A vacuum pump's body hangs inside a steel yoke by one of these at each end. When the pump itself hangs from its inlet, the same two parts carry the yoke and magnets, 5.4 kg. Allow five times that for rough handling.

Measure outward from the body's end wall, a flat 304L face 47.4 mm wide, to which the part is welded. The yoke's top rim lies level with the part's underside. The rim runs from 4.65 to 11 mm out and has two M4 tapped holes 7.8 mm out and 38 mm apart. The bolts have 7 mm hexagon heads and no washers. Undoing them must free the yoke. There are 25 mm of room outward. The pump is baked at 200 °C, and 800 parts are needed a year.

The load is small. Each lug carries 27 N at 7.8 mm, which is about 210 N·mm at the weld. Across the plate's 47 x 2.28 mm that gives 5 MPa, or 26 MPa with the handling factor; the weld is stitched, so it sees more. A flat plate is enough, with no bend or gusset.

It is laser cut from 2.28 mm 304L, so it welds to the body without a change of metal. It is 47 mm wide, which keeps it just inside the end wall's edges. It stands out 12.5 mm, leaving 4.7 mm beyond the hole centres, so the whole bolt head bears on it. The outer corners are rounded to 2 mm.

The two 4.5 mm holes are drilled after welding, through a jig that copies the yoke. Welding shrinkage then cannot move them off the tapped holes.

The part in build123d (millimetres):

```python
"""Lug."""

from build123d import *

YOKE_L = 222
YOKE_T = 6.35
RIM_X = (YOKE_L - YOKE_T) / 2
BODY_L = 200
WALL = 2.28
LUG_L, LUG_W, LUG_R, LUG_BOLT_Y = 12.5, 47, 2, 19
LUG_HOLE = 4.5  # drilled after welding, through the yoke's jig

with BuildPart() as p:
    with BuildSketch() as s:
        Rectangle(LUG_L, LUG_W, align=(Align.MIN, Align.CENTER))
        fillet(s.vertices().group_by(Axis.X)[-1], LUG_R)
        with Locations((RIM_X - BODY_L / 2, 0)), GridLocations(0, 2 * LUG_BOLT_Y, 1, 2):
            Circle(LUG_HOLE / 2, mode=Mode.SUBTRACT)
    extrude(amount=WALL)

result = p.part
```
